The wing of a small aircraft has an upper and a lower skin, each 0.5 mm polycarbonate, which meet edge to edge at the leading edge. This part joins them there on the inner third of the left wing.

- Span: from the root rib's face, 80 mm from the centre plane, to a probe mount at 369 mm.
- Leading edge: straight, 271 mm behind the nose at the inner end and 304 mm at the outer end.
- Chord: 214 mm at the inner end, 187 mm at the outer end. The section is a NACA four-digit form with 2% camber, 14% thick.
- Ribs behind it begin at 5.2% of the chord.
- It is glued to the lower skin first. The upper skin is then closed onto it from above.
- It must keep the nose's shape when the wing is handled or brushes stubble.
- Mass matters. 300 a year.

Two 0.5 mm edges cannot be glued to each other, so each skin needs a land behind the joint. The strip gives both skins one, about 10 mm deep at the inner end and 9 mm at the outer end. It stops just short of the ribs.

Above, below and in front, its outside follows the inside of the skins with a 0.15 mm glue line. Chord and thickness change along the span, so no stock section fits, and it is printed in PA12.

A solid nose would be stiff but heavy. This one is a channel, open to the rear, with walls of about 0.95 mm. Its front wall is thicker, halfway up about 2.8 mm at the inner end and 2.3 mm at the outer end. The open back also lets the powder out and lets the lands give a little as the upper skin closes.

The front wall is round outside, to back the two skin edges, where a knock lands. A flat one would stand 1.2 mm behind the inside of the skins at the inner end and 1.0 mm at the outer end, and the edges would have nothing behind them. The round front adds about 1.0 cm³ or 1.0 g of PA12, and leaves only the glue line to fill. The lower half of the front gets its glue before the strip is set into the lower skin, the upper half just before the upper skin is closed.

The piece is 288.5 mm long, with a gap of 0.3 mm toward the rib and 0.15 mm toward the probe mount.

The model, in build123d:

```python
"""Left inner nose strip. A third of the channel inside the leading edge; on the left the pitot mount lies between the first two."""

import math
from build123d import *

CUT = Mode.SUBTRACT
LEFT, RIGHT = SIDES = -1, 1
Z = Vector(0, 0, 1)
BOND, RIM = 0.15, 0.09  # glue line; half the glue line between two shells
PLY = 3
WING_ROOT = 72
WING_TIP = 915
ROOT_SECTION, TIP_SECTION = (270, 215, 0.14), (368, 136, 0.13)
CAMBER = 0.02
EDGE, SKIN, PRINT_WALL = 1.2, 0.5, 0.85  # trailing edge, formed skin, printed skin
UNDER_SKIN = SKIN + BOND
ROOT_RIB, RIBS = 8, (180, 283, 440, 595, 690, 900)
NOSE_LAND, NOSE_JOINTS = (0.008, 0.05), (369, 646)  # the strips on which the skins meet at the leading edge
AILERON, AILERON_HINGE, AILERON_HORN = (600, 895), 0.78, 790
PITOT_Y = 380
ARM = 15
LINK = 39
THROW = 20


def blend(a, b, t):
    return tuple(p + (q - p) * t for p, q in zip(a, b))


def mirrored(part):
    """The opposite hand of a piece."""
    with BuildPart() as other:
        add(part.mirror(Plane.XZ))
    return other.part


def foil_z(section, f, way, camber):
    """Height of the upper (1) or lower (-1) side of a NACA four-digit section at chord fraction f."""
    _, chord, ratio = section
    half = 5 * ratio * (0.2969 * math.sqrt(f) - 0.126 * f - 0.3516 * f ** 2 + 0.2843 * f ** 3 - 0.1036 * f ** 4)
    return chord * (4 * camber * f * (1 - f) + way * half) + way * f * EDGE / 2


FRACTIONS = [(k / 14) ** 2 for k in range(15)]


def foil_wire(section, y, camber, z=0, cant=0):
    """A whole section in the plane across the span at y."""
    up = Vector(0, -math.sin(math.radians(cant)), math.cos(math.radians(cant)))
    spots = [(f, 1) for f in FRACTIONS[:0:-1]] + [(f, -1) for f in FRACTIONS]
    points = [Vector(section[0] + f * section[1], y, z) + up * foil_z(section, f, way, camber) for f, way in spots]
    return Wire([Edge.make_spline(points, parameters=list(range(len(points)))), Edge.make_line(points[-1], points[0])])


def room_z(section, f, way, camber, inset):
    """The same height, a wall's thickness inside."""
    slope = (foil_z(section, f + 0.001, way, camber) - foil_z(section, f, way, camber)) / (0.001 * section[1])
    return foil_z(section, f, way, camber) - way * inset * math.hypot(1, slope)


def room_wire(section, y, camber, inset, chord, z=0, cant=0, nose=False):
    """The room inside a section, between two chord fractions. Its front is flat, or rounded to follow the nose."""
    up = Vector(0, -math.sin(math.radians(cant)), math.cos(math.radians(cant)))
    steps = [(math.sqrt(chord[0]) * (1 - k / 10) + math.sqrt(chord[1]) * k / 10) ** 2 for k in range(11)]
    top, bottom = ([Vector(section[0] + f * section[1], y, z) + up * room_z(section, f, way, camber, inset) for f in steps[::way]] for way in (1, -1))
    front = Edge.make_line(bottom[-1], top[0])
    if nose:
        front = Edge.make_spline([bottom[-1], Vector(section[0] + inset, y, z), top[0]], parameters=[0, 1, 2])
    return Wire([Edge.make_spline(top, parameters=list(range(11))), Edge.make_line(top[-1], bottom[0]),
                 Edge.make_spline(bottom, parameters=list(range(11))), front])


class Panel:
    """A straight-tapered right wing or tail panel, with its control surface's hinge and servo."""

    def __init__(self, span, sections, camber, flap, hinge, horn):
        self.span, self.sections, self.camber, self.flap, self.fraction = span, sections, camber, flap, hinge
        line = (self.point(span[1], hinge) - self.point(span[0], hinge)).normalized()
        self.hinge = Plane(self.point(horn, hinge), line.cross(Z), line.cross(Z).cross(line)).location
        self.tape = self.film(sum(flap) / 2, hinge)
        drop = self.hinge.position.Z - (self.point(horn, 0.66).Z + self.point(horn, 0.66, -1).Z) / 2
        self.servo = self.hinge * Pos(-LINK, 0, -drop)
        self.lever = drop + ARM
        self.servo_throw = math.ceil(math.degrees(math.asin(self.lever * math.sin(math.radians(THROW)) / ARM)))

    def section(self, y):
        (x0, c0, t0), (x1, c1, t1) = self.sections
        x, chord, thick = blend((x0, c0, c0 * t0), (x1, c1, c1 * t1), (y - self.span[0]) / (self.span[1] - self.span[0]))
        return x, chord, thick / chord

    def point(self, y, f, way=1, inset=0):
        section = self.section(y)
        return Vector(section[0] + f * section[1], y, room_z(section, f, way, self.camber, inset))

    def film(self, y, f, way=1):
        """The place of a film that is stuck on the upper or lower skin."""
        line = self.point(self.span[1], f, way) - self.point(self.span[0], f, way)
        normal = (self.point(y, f + 0.02, way) - self.point(y, f - 0.02, way)).cross(line) * way
        return Plane(self.point(y, f, way), line.cross(normal), normal).location * Pos(0, 0, 0.04)

    def middle(self, y, f):
        return (self.point(y, f) + self.point(y, f, -1)) / 2

    def solid(self, y0, y1):
        return Solid.make_loft([foil_wire(self.section(y), y, self.camber) for y in (y0, y1)], True)

    def room(self, y0, y1, inset, chord, nose=False):
        return Solid.make_loft([room_wire(self.section(y), y, self.camber, inset, chord, nose=nose) for y in (y0, y1)], True)

    def skin_line(self, y, way, inset=0):
        """Points of the upper or lower skin from nose to trailing edge."""
        section, points = self.section(y), []
        for f in FRACTIONS[1:]:
            along = (self.point(y, f + 1e-6, way) - self.point(y, f, way)).normalized()
            points.append(self.point(y, f, way) + Vector(along.Z, 0, -along.X) * way * inset)
        return [Vector(section[0] + inset, y, way * RIM), *points]


WING = Panel((WING_ROOT, WING_TIP), (ROOT_SECTION, TIP_SECTION), CAMBER, AILERON, AILERON_HINGE, AILERON_HORN)
SPAR_SPAN = WING_ROOT + ROOT_RIB + 0.15, RIBS[-1] - PLY / 2 - 0.15
side = LEFT
k = 0

ends = SPAR_SPAN[0], *NOSE_JOINTS, RIBS[-1] + PLY / 2
y0, y1 = 2 * PITOT_Y - ends[k] if (side, k) == (LEFT, 1) else ends[k], ends[k + 1]
with BuildPart() as strip:
    add(WING.room(y0 + BOND, y1 - BOND, UNDER_SKIN, NOSE_LAND, nose=True))  # its round front backs the skins' edges
    add(WING.room(y0, y1, UNDER_SKIN + PRINT_WALL + 0.1, (NOSE_LAND[0] + 0.008, NOSE_LAND[1] + 0.01)), mode=CUT)

result = strip.part if side == RIGHT else mirrored(strip.part)
```
